This is the joint body between a welding robot's lower arm and forearm. Datum: the elbow axis (along y) at the forearm's centre plane; x forward, y left, z up.

- Elbow reducer, from the right at y −76: pilot 133, sixteen M6 on 147.
- Its motor, from the left at y −9: pilot 95, four M6 on 115.
- Roll axis along x at z 200: bearing 120 outside, 16 wide, from x 270; fixed guide tube of 72 entering at x 112.
- Roll drive: 96 round, centre y −87, z 200.4, seat from x 160 to 219.5.
- Feeder bracket, 6 kg with feeder: M8 at x −46 and −8, y −38 and −6, z 102.
- Stop buffer: 80 round, seat at x 85, y −137, z 113.
- Cable plugs need a closed room right of the roll drive.

Peak elbow torque is 1,030 N m. Spatter outside, grease inside. Make 1,500 yearly, one each.

Two crossing axes, a drive beside one of them and a cable room call for a cored casting. The body rides on the lower arm, so it is aluminium A356. Sand moulds suit 1,500 a year and allow cores in barrel, hub and strut.

A hub of 196 mm surrounds the elbow reducer's 147 mm screw circle. A hollow strut with walls of 10 to 13 mm joins it to the roll barrel, which is stiffer for its mass than a solid web. Along one edge, below the roll drive's seat, the wall thins to 5.7 mm. The barrel is 144 mm outside and leaves 12 mm round the bearing seat. The roll drive has a round boss of its own, merged into the barrel, so both bores keep their spacing in one piece.

A post carries the buffer seat out to y −137. The cable room opens to the right, at a flat joint face for a cover. All seats but that of the strut's port cover, which stays as cast, are milled, from five sides, and pads stand proud so that the cutters clear the raw skin.

The part in CadQuery (millimetres):

```python
"""Elbow housing. U stands for the elbow axis and R for the roll axis."""

import math
import cadquery as cq


def ring(diameter, count, start=0, at=(0, 0)):
    turns = [math.radians(start + 360 * k / count) for k in range(count)]
    return [(at[0] + diameter / 2 * math.cos(t), at[1] + diameter / 2 * math.sin(t)) for t in turns]


def grid(us, vs):
    return [(u, v) for u in us for v in vs]


def disc(diameter, at=(0, 0)):
    return [(*at, diameter / 2)]


def slot(width, travel, at):
    return [(at[0] - travel, at[1], width / 2), (at[0] + travel, at[1], width / 2)]


def corners(*points):
    """The outline of an anticlockwise polygon (u, v, corner radius)."""
    circles = []
    for before, (u, v, r), after in zip(points[-1:] + points[:-1], points, points[1:] + points[:1]):
        a, b = (cq.Vector(p[0] - u, p[1] - v).normalized() for p in (before, after))
        centre = cq.Vector(u, v) + (a + b) * (r / abs(a.cross(b).z))
        circles.append((centre.x, centre.y, math.copysign(r, b.cross(a).z)))
    return circles


def oblong(u0, u1, v0, v1, r):
    return corners((u0, v0, r), (u1, v0, r), (u1, v1, r), (u0, v1, r))


def inset(outline, by):
    return [(u, v, r - by) for u, v, r in outline]


ELBOW_OFFSET = 200
DRAFT = 1.2
STOCK = 3  # on the machined faces of castings
PITCH = {3: 0.5, 4: 0.7, 5: 0.8, 6: 1, 8: 1.25, 10: 1.5, 12: 1.75, 16: 2}
ZERO_PIN, SMALL_ZERO_PIN = 6, 4  # a gauge pin through two reamed holes sets a joint to its zero
ELBOW_SERVO_PILOT, ELBOW_SERVO_CIRCLE = 95, 115  # 1.2 kW, axis U
U_REDUCER_PILOT, U_REDUCER_BACK = 133, 24
U_REDUCER_CIRCLE, U_REDUCER_COUNT = 147, 16
R_UNIT_FLANGE = (95, 8)
U_FACE = -76
U_ZERO = (-35, -116)
ELBOW_R, ELBOW_LEFT, U_MOTOR_Y = 98, 26, -9
U_STOP = ring(282, 1, 53)[0]
U_STOP_Y = -137
U_POST = slot(44, 17, (U_STOP[0] + 17, U_STOP[1]))
U_VENT = (3 - ELBOW_R, U_FACE + 29, 0)  # on the motor's side of the reducer
STRUT = [(0, 0, ELBOW_R - 3), (258, 156, 22), (150, 172, 22), (70, 150, -52)]
STRUT_WALL = 10
BARREL_D, BARREL_X = 144, (112, 300)
R_AXIS = (0, ELBOW_OFFSET)
R_UNIT_X = 211.5
R_PINION_TEETH, R_WHEEL_TEETH = 64, 110
R_MOTOR = (-(R_PINION_TEETH + R_WHEEL_TEETH) / 2, ELBOW_OFFSET)
R_BEARING_OD = 120
R_BEARING_X = 270
R_SLEEVE_D = 96
R_ECCENTRIC = 0.4
R_SLEEVE_FLAT_X = 173
R_BOSS_X = 160
R_PAD_Z = 260
R_SLEEVE_SEAT, R_SLEEVE_SCREWS = (R_MOTOR[0], ELBOW_OFFSET + R_ECCENTRIC), grid((R_SLEEVE_FLAT_X,), (R_MOTOR[0] - 20, R_MOTOR[0] + 20))
SIDE_BOX = oblong(158, 288, 122, 252, 36)
SIDE_FLOOR = -104
SIDE_BOX_Y = -160
SIDE_SCREWS = [(180, 238), (264, 239), (278, 166), (226, 132)]
NOZZLE = (150, 114)
NOZZLE_ANGLE = 225
SIDE_WAY_X = 166
SIDE_WAY_Y = (-196, -142)
SIDE_WAY_Z = (184, 226)
PORT_AT = (140, 72)
PORT_SCREWS = ring(52, 3, 90, PORT_AT)
FEEDER_PAD_Z, FEEDER_PAD_SCREWS = 102, grid((-46, -8), (-38, -6))
FEEDER_SCREWS = [(-100, -57), (-20, -57), (-10, 44)]
R_SEAT_X = 288
R_CAP_SCREWS = ring(130, 12, 15)
R_TUBE_SCREWS = ring(83, 4, 45)
U_CASE_SCREWS = ring(U_REDUCER_CIRCLE, U_REDUCER_COUNT, 180 / U_REDUCER_COUNT)
U_MOTOR_SCREWS = ring(ELBOW_SERVO_CIRCLE, 4, 45)
TOP_PADS, TOP_PAD_Z = [(190, 0), (248, 0)], 284
R_GREASE = TOP_PADS[0]
R_VENT = (BARREL_D / 2, 248, ELBOW_OFFSET)  # beyond the wheel
FEEDER_CLIP = (121, -127, 146)
R_ZERO = 78  # above the axis


def point(side, level, u=0, v=0):
    return cq.Vector(*{"X": (level, u, v), "Y": (u, level, v), "Z": (u, v, level)}[side[-1]])


def outward(side):
    return -1 if side[0] == "-" else 1


def spot(side, level, u=0, v=0):
    """A place on a face, with z out of it and x along u."""
    return cq.Location(cq.Plane(point(side, level, u, v), point(side, 0, 1), point(side, outward(side))))


def arcs(outline):
    """Start, middle and end of the arc that each circle gives to an outline."""
    normals = [math.atan2(b[1] - a[1], b[0] - a[0]) - math.acos((a[2] - b[2]) / math.dist(a[:2], b[:2])) for a, b in zip(outline, outline[1:] + outline[:1])]
    out = []
    for (u, v, r), first, last in zip(outline, normals[-1:] + normals[:-1], normals):
        turn = (last - first) % math.tau if r > 0 else -((first - last) % math.tau)
        out.append([(u + r * math.cos(first + f * turn), v + r * math.sin(first + f * turn)) for f in (0, 0.5, 1)])
    return out


def rim(outline, side, level):
    sketch = cq.Workplane({"X": "YZ", "Y": "XZ", "Z": "XY"}[side[-1]], origin=point(side, level).toTuple())
    if len(outline) == 1:
        u, v, r = outline[0]
        return sketch.moveTo(u, v).circle(r)
    bends = arcs(outline)
    sketch = sketch.moveTo(*bends[0][0])
    for (_, middle, end), following in zip(bends, bends[1:] + bends[:1]):
        sketch = sketch.threePointArc(middle, end).lineTo(*following[0])
    return sketch.close()


def prism(outline, side, start, end):
    along = -1 if side[-1] == "Y" else 1  # the normal of XZ is -Y
    return rim(outline, side, start).extrude(along * (end - start))


def rod(d, side, start, end, at=(0, 0)):
    return prism(disc(d, at), side, start, end)


def mound(outline, side, start, end, edge=0, draft=DRAFT):
    """A drafted body: full size at start, smaller at end, where its edge is rounded."""
    lean = abs(end - start) * math.tan(math.radians(draft))
    wires = [rim(outline, side, start).val(), rim(inset(outline, lean), side, end).val()]
    body = cq.Workplane(obj=cq.Solid.makeLoft(wires, True))
    return body.faces((">" if end > start else "<") + side).edges().fillet(edge) if edge else body


def spun(points):
    """A body of revolution about z through (radius, z)."""
    return cq.Workplane("XZ").polyline(points).close().revolve(360, (0, 0, 0), (0, 1, 0)).val()


def skim(side, level, outline, height=4):
    """What is taken off above a machined flat."""
    return prism(outline, side, level, level + outward(side) * height)


def bore(side, level, d, depth, at=(0, 0), lead=0):
    r = d / 2
    mouth = [(r, -lead), (r + lead + 0.2, 0.2)] if lead else [(r, 0.2)]
    return cq.Workplane(obj=spun([(0, -depth), (r, -depth), *mouth, (0, 0.2)]).moved(spot(side, level, *at)))


def holes(side, level, points, d, depth, kind="clear", head=0, sink=0):
    """Drilled holes: clear, tapped or reamed."""
    r = d / 2
    drilled = depth + {"clear": 0, "reamed": 1, "tapped": 2 * PITCH.get(d, 0)}[kind]
    core = r - {"clear": 0, "reamed": 0.1, "tapped": PITCH.get(d, 0) / 2}[kind]
    floor = [(0, -drilled - core * math.tan(math.radians(20))), (core, -drilled)]
    wall = [(core, -depth), (r, -depth)] if core < r else []
    mouth = [(r, 0), (head / 2, 0), (head / 2, sink + 0.2), (0, sink + 0.2)] if head else [(r, 0.2), (0, 0.2)]
    hole = spun(floor + wall + mouth)
    return cq.Workplane().newObject([hole.moved(spot(side, level, *p)) for p in points])


ELBOW_CUTS = [
    skim("-Y", SIDE_BOX_Y, oblong(120, 296, 84, 260, 3)),  # side box face
    skim("-Y", SIDE_WAY_Y[1], oblong(SIDE_WAY_X - 16, SIDE_WAY_X + 19, *SIDE_WAY_Z, 6.5), 18),  # lead way
    holes("-Y", SIDE_BOX_Y, SIDE_SCREWS, 5, 12, "tapped"),  # side cover screws
    skim("-Y", U_FACE, disc(206)),  # reducer U face
    bore("-Y", U_FACE, U_REDUCER_PILOT, U_REDUCER_BACK + 10, lead=1),  # reducer U pilot
    holes("-Y", U_FACE, U_CASE_SCREWS, 6, 16, "tapped"),  # reducer U screws
    skim("-Y", U_STOP_Y, inset(U_POST, -2)),  # buffer seat
    bore("-Y", U_STOP_Y, 24, 9, U_STOP, lead=0.5),  # buffer pilot
    holes("-Y", U_STOP_Y + 9, [U_STOP], 12, 23, "tapped"),  # buffer screw
    holes("-Y", U_FACE + 1, [U_ZERO], ZERO_PIN, 22, "reamed"),  # zero pin U
    skim("+Y", U_MOTOR_Y, disc(140)),  # motor U pad
    bore("+Y", U_MOTOR_Y, ELBOW_SERVO_PILOT, 12, lead=1),  # motor U pilot
    holes("+Y", U_MOTOR_Y, U_MOTOR_SCREWS, 6, 12, "tapped"),  # motor U screws
    holes("+Y", ELBOW_LEFT, PORT_SCREWS, 4, 16, "tapped"),  # port cover screws
    holes("+Y", R_VENT[0], [R_VENT[1:]], 6, 16, "tapped"),  # grease vent R
    skim("+X", BARREL_X[1], disc(176, R_AXIS)),  # barrel front

    bore("+X", BARREL_X[1], 139, BARREL_X[1] - R_SEAT_X, R_AXIS, 0.5),  # room for the bearing cap
    bore("+X", R_SEAT_X, R_BEARING_OD, R_SEAT_X - R_BEARING_X, R_AXIS, 1),  # bearing R seat
    bore("+X", R_BEARING_X, 113, 16, R_AXIS),  # way for wheel R
    holes("+X", R_SEAT_X, [(u, v + ELBOW_OFFSET) for u, v in R_CAP_SCREWS], 4, 11.5, "tapped"),  # bearing cap screws
    holes("+X", BARREL_X[1], [(0, ELBOW_OFFSET + R_ZERO)], SMALL_ZERO_PIN, 8, "reamed"),  # zero pin R
    skim("-X", BARREL_X[0], oblong(-80, 80, 140, 280, 11)),  # barrel rear
    bore("-X", BARREL_X[0], 72, 70, R_AXIS, 0.5),  # guide tube seat
    holes("-X", BARREL_X[0], [(u, v + ELBOW_OFFSET) for u, v in R_TUBE_SCREWS], 4, 9, "tapped"),  # guide tube screws
    bore("-X", BARREL_X[0], R_SLEEVE_D, R_UNIT_X + R_UNIT_FLANGE[1] - BARREL_X[0], R_SLEEVE_SEAT, 1),  # drive R seat
    bore("-X", R_UNIT_X + R_UNIT_FLANGE[1], 91, 4, R_SLEEVE_SEAT),  # room for its screw heads
    holes("-X", U_VENT[0], [U_VENT[1:]], 6, 31, "tapped", 12, 3),  # grease vent U
    skim("+Z", FEEDER_PAD_Z, oblong(-76, 22, -76, 32, 11)),  # feeder pad
    holes("+Z", FEEDER_PAD_Z, FEEDER_PAD_SCREWS, 8, 17, "tapped"),  # feeder bracket screws
    holes("+Z", FEEDER_PAD_Z, FEEDER_SCREWS[1:2], 7, 3),  # room for the tip of a feeder screw
    skim("+Z", TOP_PAD_Z, oblong(165, 275, -30, 30, 3)),  # top pads
    skim("+Z", R_PAD_Z, oblong(R_SLEEVE_FLAT_X - 24, R_SLEEVE_FLAT_X + 24, R_MOTOR[0] - 40, R_MOTOR[0] + 32, 11)),  # pad of the sleeve screws
    skim("+Z", FEEDER_CLIP[2], oblong(FEEDER_CLIP[0] - 22, FEEDER_CLIP[0] + 21, FEEDER_CLIP[1] - 20, FEEDER_CLIP[1] + 40, 11)),  # clip seat
    holes("+Z", TOP_PAD_Z, [R_GREASE], 6, 29, "tapped"),  # grease port R
    holes("+Z", R_PAD_Z, R_SLEEVE_SCREWS, 8, 20, "tapped"),  # sleeve screws
    holes("+Z", TOP_PAD_Z, TOP_PADS[1:], 6, 12, "tapped"),  # accessory thread
]
ELBOW_TAPS = [holes("+Z", FEEDER_CLIP[2], [FEEDER_CLIP[:2]], 6, 11, "tapped")]  # clip screw


def block(x0, x1, y0, y1, z0, z1):
    return cq.Workplane().box(x1 - x0, y1 - y0, z1 - z0, centered=False).translate((x0, y0, z0))


def elbow_room():
    """The cored barrel, and the hollow of the strut with its port."""
    barrel = [
        rod(65, "X", BARREL_X[0] - 10, 130, R_AXIS),
        rod(88, "X", BARREL_X[0] + 14, 182, (11, ELBOW_OFFSET)),
        rod(118, "X", 180, R_BEARING_X - 14, R_AXIS),
        rod(108, "X", 250, BARREL_X[1] + 10, R_AXIS),
        spun([(0, BARREL_X[0] - 10), (45, BARREL_X[0] - 10), (45, 221), (41, 229), (40, 260), (0, 260)]).moved(spot("+X", 0, *R_MOTOR)),
    ]
    hollow = (
        mound(inset(STRUT, STRUT_WALL + 2), "Y", U_FACE + 6 + STRUT_WALL, ELBOW_LEFT - 12, 5)
        .intersect(block(40, 300, -100, 100, -100, 154))
        .cut(rod(2 * ELBOW_R - 22, "Y", -100, 100))
        .cut(rod(BARREL_D - 6, "X", 0, 320, R_AXIS))
    )
    return [*barrel, max(hollow.solids().vals(), key=lambda s: s.Volume()), mound(disc(38, PORT_AT), "Y", 0, ELBOW_LEFT + 30)]


def spout_outline(half):
    along, across = (cq.Vector(math.cos(t), math.sin(t)) for t in (math.radians(NOZZLE_ANGLE + turn) for turn in (0, 90)))
    places = [cq.Vector(*NOZZLE) + along * a + across * b for a, b in ((-60, -half), (0, -half), (0, half), (-60, half))]
    return corners(*((p.x, p.y, 10) for p in places))


def on_barrel(edge):
    """Whether an edge runs where the strut meets the barrel; the barrel's own edges have their middles at its full width."""
    p = edge.positionAt(0.5)
    return abs(math.hypot(p.y - R_AXIS[0], p.z - R_AXIS[1]) - BARREL_D / 2) < 0.01 and abs(p.y) < BARREL_D / 2 - 1


def elbow_skin():
    skin = (
        mound(STRUT, "Y", 0, ELBOW_LEFT, 12)
        .union(mound(STRUT, "Y", 0, U_FACE + 6, 12))
        .union(rod(BARREL_D, "X", 0, 400, R_AXIS))
        .edges().filter(on_barrel).fillet(6)  # strut and barrel
        .cut(block(-1, BARREL_X[0] - STOCK, -90, 90, 112, 290))
        .cut(block(BARREL_X[1] + STOCK, 401, -90, 90, 112, 290))
        .union(mound(disc(2 * ELBOW_R), "Y", 0, ELBOW_LEFT - 4, 10))  # hub
        .union(mound(disc(2 * ELBOW_R), "Y", 0, U_FACE - STOCK))
        .union(mound(SIDE_BOX, "Y", 0, SIDE_BOX_Y - STOCK, draft=1.02))
        .union(mound(SIDE_BOX, "Y", 0, ELBOW_LEFT - 2, 12))
    )
    for pad, left, right in ((oblong(-62, 8, 60, FEEDER_PAD_Z + STOCK, 6), 18, -62), *((oblong(x - 13, x + 13, 250, TOP_PAD_Z + STOCK, 4), 20, -20) for x, _ in TOP_PADS)):
        skin = skin.union(mound(pad, "Y", 0, left, 2)).union(mound(pad, "Y", 0, right, 2))
    for side in (-9, 9):
        skin = skin.union(mound(oblong(BARREL_X[1] - 14, BARREL_X[1] + STOCK, 262, ELBOW_OFFSET + R_ZERO + 5, 3), "Y", 0, side, 2))  # zero lug R
    return (
        skin
        .union(mound([(*U_ZERO, 12), (-24, -80, 18)], "Y", U_FACE + 21, U_FACE + 1, 2))  # zero lug U
        .union(mound(U_POST, "Y", 0, U_STOP_Y - STOCK))  # post of stop U
        .union(mound(oblong(BARREL_X[0], FEEDER_CLIP[0] + 10, U_STOP[1], FEEDER_CLIP[2] + STOCK + 1.5, 3), "Y", 0, U_STOP_Y + 1, 2, 1.02))  # its rib, for a clip
        .union(mound(oblong(FEEDER_CLIP[0], NOZZLE[0], U_STOP[1], U_STOP[1] + 22, 3), "Y", 0, U_STOP_Y + 2, draft=1.02))  # its web to the side box
        .union(mound(spout_outline(27), "Y", U_FACE + 16, SIDE_BOX_Y - STOCK))  # ledge under the side cover's spout
        .cut(mound(disc(148), "Y", ELBOW_LEFT + 1, U_MOTOR_Y + STOCK, 2, 2))  # well of motor U
        .cut(mound(disc(128), "Y", U_FACE - 5, U_FACE + U_REDUCER_BACK + 7, draft=2))  # room for reducer U and its crank gears
        .cut(mound(disc(89), "Y", U_FACE + 20, U_MOTOR_Y + 5, draft=2))
        .cut(mound(inset(SIDE_BOX, 16), "Y", SIDE_BOX_Y - 5, SIDE_FLOOR, 6, 2))  # cable room
        .union(spun([(0, R_BOSS_X), (54.5, R_BOSS_X), (54.5, 226), (47, 234), (47, 262), (42, 274), (0, 274)]).moved(spot("+X", 0, *R_MOTOR)))  # round drive R
        .union(mound(oblong(R_BOSS_X - 1, 236, 232, 258, 6), "Y", 0, R_MOTOR[0] - 29, 3))
        .union(mound(oblong(R_SLEEVE_FLAT_X - 15, R_SLEEVE_FLAT_X + 15, 225, R_PAD_Z + STOCK + 1, 5), "Y", 0, R_MOTOR[0] - 31, 2))
    )


part = elbow_skin()
for room in elbow_room():
    part = part.cut(room)

cutters = cq.Workplane()
for cut in ELBOW_CUTS + ELBOW_TAPS:
    cutters = cutters.add(cut)

result = part.cut(cutters)
```
